Three chuck jaws have to close together when a piston pulls this hollow wedge backward. Height 0 is the front of its hub; minus is rearward.
- Stroke 9 mm; each jaw moves 2.08 mm, so the faces slope at 13°.
- Jaw hooks, 120° apart: T-heads 10.5 mm wide and 4.46 mm thick on 4.6 mm necks with 1 mm root radii. Their inner faces lie 17.5 mm off axis at height 0 and slope outward to the rear. Closed, the hooks end at −7.5.
- In assembly the wedge rises between the hooks and jaw blocks. The blocks stand 29.2 mm off axis when it meets the hooks, and 33.5 mm once the jaws are open.
- Slides in a 40 mm bore, with pockets 24.4 mm wide out to radius 36. The jaw guides in front of the pockets are 24 mm wide.
- Piston: 36 mm bore, front face at −58, held by a 36 x 1.75 circlip 6 mm behind; 33 x 1.5 O-ring.
- Fixed sleeve inside: 28.96 mm, sealed by a 29 x 2 O-ring.
- Pull 6.7 kN. Oiled, some coolant. 1,000 a year.

Hard sliding faces on a tough core call for case-hardened 16MnCr5. The wedge is turned, its lobes and T-grooves are milled, and it is ground after hardening.

Each hook takes about 7 kN. With the jaws closed, the lobes must still cover enough of it, so they stand 2.5 mm proud of the hub. Allowing for a small lead-in on the hook, 9.5 mm bears on 1.75 mm a side: 7,000/33 = about 210 MPa. The T-grooves have fully round ends, which ease the stress at the lip roots, and the lips are chamfered 1 mm to clear the hooks' root radii.

Toward the front, the lobes' outer faces taper at 13°, parallel to the grooves, so the lips slip between hook and block in assembly.

The stem is thinnest at its O-ring groove, 33.6 mm outside and 29.2 mm inside: 6,730 N/217 mm² = 31 MPa. The bore clears the sleeve, and only the O-ring touches it.

CAD program (CadQuery, mm):

```python
"""Wedge."""

from math import hypot, radians, tan
import cadquery as cq

CEILING_Z = 44
HUB_D = 40
EDGE, EDGE_BREAK = 0.5, 0.3  # lead-ins on bores and spigots
SLIDE = 0.04  # play of ground and reamed slides
SLIP = 0.06  # play of turned spigots
FREE = 0.2  # play of loose fits, and where an O-ring bridges the gap
WEDGE_ANGLE, STROKE = 13, 9
WEDGE_RATIO = tan(radians(WEDGE_ANGLE))
WEDGE_Z, WEDGE_D, LOBE_H, LOBE_W = 95, 62, 19, 23.6
LOBE_RISE, CROWN_X = 2.5, 12  # the lobes stand proud of the hub, so that 9.5 of each hook bears at the end of the stroke
LOBE_TIP_D, LIP_LEAD_IN = 57, 0.4  # the lobes taper at the wedge's angle, so that their lips pass between hook and block
HOOK_X = 17.5
HOOK_T = 4.5
HOOK_W = 10.5
HOOK_NECK = 5
HOOK_ROOT_R = 1  # at both ends of the hook's neck; the wedge's lips are chamfered by as much
SLEEVE_D = 29
DISC_T = 7
DISC_Z = CEILING_Z - DISC_T
FLOOR_Z = 16
PISTON_Z = FLOOR_Z + STROKE
PISTON_T = DISC_Z - PISTON_Z
PISTON_RECESS = 6
STEM_D, STEM_Z = 36, 26
STEM_CLIP_GROOVE_D = 34
STEM_CLIP_T = 1.75
CLIP_PLAY = 0.1
PISTON_HUB_SEAL = (33, 1.5)
WEDGE_SEAL = (29, 2)
GROOVES = {1: (0.75, 1.4), 1.5: (1.2, 2), 2: (1.6, 2.7), 3: (2.55, 3.5)}
WEDGE_SEAL_Z = DISC_Z + 4


def turned(points):
    return cq.Workplane("XZ").polyline(points).close().revolve(360, (0, 0, 0), (0, 1, 0))


def groove(r, floor, z0, z1):
    """Corners of a square groove in a turned face of radius r."""
    return [(r, z0), (floor, z0), (floor, z1), (r, z1)]


def shaft_groove(r, bore, seal, z):
    """O-ring groove in a shaft of radius r that seals against a bore."""
    depth, width = GROOVES[seal[1]]
    return groove(r, bore / 2 - depth, z - width / 2, z + width / 2)


def bore_groove(r, shaft, seal, z):
    """O-ring groove in a bore of radius r that seals against a shaft."""
    depth, width = GROOVES[seal[1]]
    return groove(r, shaft / 2 + depth, z + width / 2, z - width / 2)


PISTON_HUB_Z = (PISTON_RECESS + PISTON_T) / 2
WEDGE_L, WEDGE_SHOULDER = WEDGE_Z - STEM_Z, DISC_Z - WEDGE_Z
WEDGE_HUB_R, WEDGE_STEM_R, WEDGE_BORE_R = (HUB_D - SLIDE) / 2, (STEM_D - SLIP) / 2, (SLEEVE_D + FREE) / 2
STEM_CLIP_Z = PISTON_Z + PISTON_RECESS - STEM_CLIP_T
STEM_GROOVE = groove(WEDGE_STEM_R, STEM_CLIP_GROOVE_D / 2, STEM_CLIP_Z - CLIP_PLAY - WEDGE_Z, STEM_CLIP_Z + STEM_CLIP_T - WEDGE_Z)
STEM_SEAL_GROOVE = shaft_groove(WEDGE_STEM_R, STEM_D, PISTON_HUB_SEAL, PISTON_Z + PISTON_HUB_Z - WEDGE_Z)
WEDGE_GROOVE = bore_groove(WEDGE_BORE_R, SLEEVE_D, WEDGE_SEAL, WEDGE_SEAL_Z - WEDGE_Z)
WEDGE_STEM = [(WEDGE_STEM_R - EDGE, -WEDGE_L), (WEDGE_STEM_R, EDGE - WEDGE_L)]
WEDGE_HUB = [(WEDGE_STEM_R, WEDGE_SHOULDER), (WEDGE_HUB_R - EDGE_BREAK, WEDGE_SHOULDER), (WEDGE_HUB_R, WEDGE_SHOULDER + 0.8), (WEDGE_HUB_R, -LOBE_H)]
WEDGE_MOUTH = [(WEDGE_BORE_R + EDGE_BREAK, -WEDGE_L), (WEDGE_BORE_R, 1 - WEDGE_L)]
WEDGE_NECK_D, LOBE_FILLET = 37.6, 3.2
LOBE_TAPER = [(LOBE_TIP_D / 2, LOBE_RISE), (WEDGE_D / 2, LOBE_RISE - (WEDGE_D - LOBE_TIP_D) / 2 / WEDGE_RATIO)]


def cylinder(r, z, height):
    return cq.Workplane("XY", origin=(0, 0, z)).circle(r).extrude(height)


def lobes(x, z, height):
    """Three lobes that start at a distance x from the axis."""
    return (
        cq.Workplane("XY", origin=(0, 0, z))
        .polarArray(x, 0, 360, 3)
        .box(WEDGE_D, LOBE_W, height, centered=(False, True, False))
        .intersect(cylinder(WEDGE_D / 2, z, height))
    )


def wedge_head():
    return (
        lobes(0, -LOBE_H, LOBE_H)
        .union(cylinder(WEDGE_NECK_D / 2, -LOBE_H, LOBE_H))
        .edges("|Z")
        .filter(lambda e: hypot(e.Center().x, e.Center().y) < HUB_D / 2)
        .fillet(LOBE_FILLET)
    )


wedge = (
    turned([*WEDGE_STEM, *STEM_GROOVE, *STEM_SEAL_GROOVE, *WEDGE_HUB, (WEDGE_BORE_R, -LOBE_H), *WEDGE_GROOVE, *WEDGE_MOUTH[::-1]])
    .union(wedge_head())
    .union(lobes(CROWN_X, 0, LOBE_RISE))
    .cut(cylinder(WEDGE_BORE_R, -LOBE_H, LOBE_H + LOBE_RISE))
    .cut(turned([*LOBE_TAPER, (WEDGE_D, LOBE_TAPER[1][1]), (WEDGE_D, LOBE_RISE)]))
)

# Three sloping T-grooves, fully round at the roots of their lips, which are chamfered to clear the hook's roots
t_profile = (
    cq.Sketch()
    .push([(HOOK_T / 2, 0)])
    .slot(HOOK_W, HOOK_T, angle=90)
    .reset()
    .push([(WEDGE_D / 4, 0)])
    .rect(WEDGE_D / 2, HOOK_NECK)
    .reset()
    .push([(HOOK_T, 0)])
    .regularPolygon(HOOK_NECK / 2 + HOOK_ROOT_R, 4)
    .reset()
    .clean()
)
slope = cq.Plane(cq.Location((HOOK_X, 0, 0), (0, -WEDGE_ANGLE, 0)))
t_groove = cq.Workplane(slope).placeSketch(t_profile).extrude(2 * LOBE_H, both=True)

mouth = HOOK_NECK / 2 + LIP_LEAD_IN
lead_in = (
    cq.Workplane("YZ", origin=(HOOK_X + HOOK_T / 2, 0, 0))
    .polyline([(mouth, LOBE_RISE), (-mouth, LOBE_RISE), (0, LOBE_RISE - mouth)])
    .close()
    .extrude(WEDGE_D / 2)
)

for angle in (0, 120, 240):
    wedge = wedge.cut(t_groove.rotate((0, 0, 0), (0, 0, 1), angle))
    wedge = wedge.cut(lead_in.rotate((0, 0, 0), (0, 0, 1), angle))

result = wedge
```
